We need the last tilting piece of a 170 kg robot arm; it holds the drive that turns the tool. Datum: the crossing of both axes. The tilt axis is y, and −x points to the tool.

- Tilt reducer's output: faces +y at y −90, rim Ø160, twelve M10 on Ø108 in three groups of four, one centred on +x, 24° between screws. Its fixed case ends at y −98.
- Tool reducer: seats at x −200, spigot Ø160 × 24, flange Ø190, sixteen M8 on Ø175.
- Its motor: 130 square, 240 long, flange at x −120, pilot Ø110, four M8 on Ø145. It must come out while the reducer stays.

Behind the tilt axis, keep within 150 mm of it. The load acts 280 mm from that axis, and tilt torque peaks at 2.8 kN·m. Both reducers hold grease. Motor cables need a tie point. Make 200 a year.

The motor reaches from x −120 to x 120 and must come out while the reducer stays in front of it. The body is therefore a tray: a floor on the tilt reducer and two 9 mm side walls, open at the rear and on the +y side. The motor backs off its seat and leaves sideways.

Ductile iron, sand-cast, forms the tray, the round drum for the tool reducer and the wall between reducer and motor in one piece. That wall and the motor close the grease room.

The floor leaves 10 mm under the M10 heads. At peak torque each screw holds 2800 / (12 × 0.054) = 4.3 kN by friction. A 5 mm recess centres the body on the Ø160 rim, and its lip stays 3 mm clear of the fixed case. The tool reducer's bore and the motor's pilot lie on one line, so the gear on the motor's shaft runs true. A small boss on one side wall is tapped M6 for the cable post.

CAD program (CadQuery, mm):

```python
"""Tilting body."""

import math
import cadquery as cq


def facing(way, x=0, y=0, z=0):
    """The plane through a point that looks along "+x" ... "-z"."""
    normal = tuple((1 if way[0] == "+" else -1) * (axis == way[1]) for axis in "xyz")
    return cq.Plane((x, y, z), (0, 1, 0) if way[1] == "x" else (1, 0, 0), normal)


def polar(r, angle):
    return r * math.cos(math.radians(angle)), r * math.sin(math.radians(angle))


def ring(count, pitch_d):
    return [polar(pitch_d / 2, 180 / count + 360 * k / count) for k in range(count)]


def clusters(groups, count, pitch_d, step, start=0):
    return [polar(pitch_d / 2, start + 360 * g / groups + step * (k - (count - 1) / 2)) for g in range(groups) for k in range(count)]


CENTRE = [(0, 0)]
STOCK = 3  # on cast faces that are machined
LEAD = 0.8  # lead-in chamfers, and those of open holes
CORD = 3
CORD_ROOM = 2.4
RECESS = 5  # of each link over its reducer's carrier
PITCH = {6: 1, 8: 1.25}
M10_CLEARANCE, M10_HEAD = 11, 16
J5_HUB, J5_RING = 160, 78
J5_CARRIER_SCREWS = clusters(3, 4, 108, 24, 0)
J6_OD, J6_PILOT, J6_REAR = 190, 160, 24
J6_CASE_SPOTS = ring(16, 175)
MOTOR_SIDE, MOTOR_PILOT, MOTOR_SPIGOT, MOTOR_BOLT_D = 130, 110, 5, 145
MOTOR_CORE = MOTOR_PILOT - 14
FACE = -90  # where the J5 carrier is screwed on
MOTOR = -120  # the J6 motor's face
J5_OUT, J5_PLATE = facing("+y", y=FACE), 10
J6_SEAT = facing("-x", -200)
J6_MOTOR = facing("+x", MOTOR)
HAND_R, HAND_HALF, HAND_WALL, HAND_DISC_R = 94, 82, 9, 110
HAND_POST = facing("+y", 24, 62, HAND_HALF)
PORTS = [(facing("-y", -162, -HAND_R), 30), (facing("+y", -162, HAND_R), 30), (facing("-z", -101, 20, -HAND_HALF), 14)]


def sketch(plane, points):
    """A closed outline from corners (u, v) or (u, v, radius)."""
    outline = cq.Workplane(plane)
    for k, corner in enumerate(points):
        before, after = points[k - 1], points[(k + 1) % len(points)]
        p = cq.Vector(*corner[:2])
        path = [p]
        if len(corner) == 3:
            a = (cq.Vector(*before[:2]) - p).normalized()
            b = (cq.Vector(*after[:2]) - p).normalized()
            half = math.acos(a.dot(b)) / 2
            run, rise = corner[2] / math.tan(half), corner[2] / math.sin(half) - corner[2]
            path = [p + a * run, p + (a + b).normalized() * rise, p + b * run]
        path = [(q.x, q.y) for q in path]
        outline = outline.lineTo(*path[0]) if k else outline.moveTo(*path[0])
        if len(path) == 3:
            outline = outline.threePointArc(path[1], path[2])
    return outline.close()


def turned(plane, profile, spots=CENTRE):
    """One revolved profile of (radius, height) at each spot of a plane."""
    solid = sketch("XZ", profile).revolve(360, (0, 0, 0), (0, 1, 0)).val()
    return cq.Workplane(plane).pushPoints(spots).eachpoint(lambda spot: solid.moved(spot), True)


def boss(plane, d, low, high, spots=CENTRE):
    return turned(plane, [(0, low), (d / 2, low), (d / 2, high), (0, high)], spots)


def faced(plane, d, above=STOCK, spots=CENTRE):
    return boss(plane, d, 0, above + 0.5, spots)


def seat(plane, d, depth):
    """An H7 bore with a lead-in."""
    r, top = d / 2, 0.5
    return turned(plane, [(0, -depth), (r, -depth), (r, -LEAD), (r + LEAD + top, top), (0, top)])


POINT = math.tan(math.radians(31))


def drilled(plane, spots, d, depth, above=0):
    r, top = d / 2, above + 0.5
    return turned(plane, [(0, -depth - r * POINT), (r, -depth), (r, top), (0, top)], spots)


def tapped(plane, spots, m, depth, pitch=0, drill_depth=0):
    pitch = pitch or PITCH[m]
    deep = drill_depth or depth + 3 * pitch
    r, core, top = m / 2, (m - pitch) / 2, 0.5
    wall = [(0, -deep - core * POINT), (core, -deep)]
    if deep > depth:
        wall.append((core, -depth))
    return turned(plane, wall + [(r, -depth), (r, top), (0, top)], spots)


def tilting_body_casting():
    room = HAND_HALF - HAND_WALL
    hand = (
        sketch(facing("+z", z=-HAND_HALF),
               [(MOTOR - 8, FACE + 2, 8), (84, FACE + 2), (84, -66, 10), (62, -30, 30), (80, 12, 14), (54, 56, 20), (MOTOR - 8, 70, 8)])
        .extrude(2 * HAND_HALF)
        .faces("|Z").edges().fillet(6)
    )
    hand = hand.union(turned(J5_OUT, [(0, -RECESS), (HAND_DISC_R - 16, -RECESS), (HAND_DISC_R - 14, 0),
                                      (HAND_DISC_R, 0, 3), (HAND_DISC_R, 19, 7), (0, 19)]))
    hollow = (
        cq.Workplane("XY")
        .box(140 - MOTOR - STOCK, 120 + room, 2 * room, centered=False)
        .edges("|X").fillet(8)
        .translate((MOTOR + STOCK, -room, -room))
    )
    hand = hand.cut(hollow)
    hand = hand.union(turned(J6_SEAT, [(0, STOCK), (HAND_R, STOCK), (HAND_R, -76, 5), (0, -76)]))

    # Pad of the J6 zero mark
    zero_pad = cq.Workplane("XY", origin=(-185, 0, HAND_R + 1)).rect(26, 32).extrude(-8).edges("|Z").fillet(3)
    hand = hand.union(zero_pad).union(boss(HAND_POST, 16, -26, 0))

    # The cored profile behind the J6 seat
    r, ledge = J6_PILOT / 2, STOCK - J6_REAR - CORD_ROOM
    hand = hand.cut(turned(J6_SEAT, [(0, 10), (r - STOCK, 10), (r - STOCK, ledge), (r - 12, ledge), (r - 12, -56, 5), (0, -56)]))
    return hand.cut(boss(J6_MOTOR, MOTOR_CORE, -30, 10)).cut(boss(J5_OUT, 70, -10, 4))


cuts = [
    # Drain and clamping holes
    drilled(facing("-y", y=FACE), [(-104, -55), (-104, 55)], 6, 22),
    # Case screws that go right through, for clamping
    drilled(J6_SEAT, [J6_CASE_SPOTS[k] for k in (0, -1)], 6.75, 78, STOCK),
    # Where the J6 reducer's case sits: flange face, pilot bore with the O-ring on its floor, screws
    faced(J6_SEAT, J6_OD + 2),
    seat(J6_SEAT, J6_PILOT, J6_REAR + CORD_ROOM),
    tapped(J6_SEAT, J6_CASE_SPOTS, 8, 20),
    # J6 motor: the pilot bore takes the whole spigot, whose end presses on the O-ring
    cq.Workplane(J6_MOTOR).rect(MOTOR_SIDE + 4, MOTOR_SIDE + 4).extrude(STOCK + 0.5).edges("|X").fillet(20),
    seat(J6_MOTOR, MOTOR_PILOT, MOTOR_SPIGOT + CORD_ROOM),
    tapped(J6_MOTOR, ring(4, MOTOR_BOLT_D), 8, 16),
    # Where the link is screwed to the J5 reducer's carrier
    seat(facing("-y", y=FACE - RECESS), J5_HUB, RECESS),
    faced(facing("-y", y=FACE + CORD_ROOM), J5_RING + 2 * CORD, CORD_ROOM),
    faced(facing("+y", y=FACE + J5_PLATE), M10_HEAD + 2, 9, J5_CARRIER_SCREWS),
    drilled(facing("-y", y=FACE), [(u, -v) for u, v in J5_CARRIER_SCREWS], M10_CLEARANCE, J5_PLATE + 1),
    # J5 index hole
    drilled(facing("+z", 0, FACE + 7, HAND_DISC_R), CENTRE, 3, 4),
    # Tie post
    tapped(HAND_POST, CENTRE, 6, 13),
    # Grease ports
    *[tapped(plane, CENTRE, 10, 11, 1, depth) for plane, depth in PORTS],
]

piece = tilting_body_casting()
for tool in cuts:
    piece = piece.cut(tool, clean=False)

result = piece
```
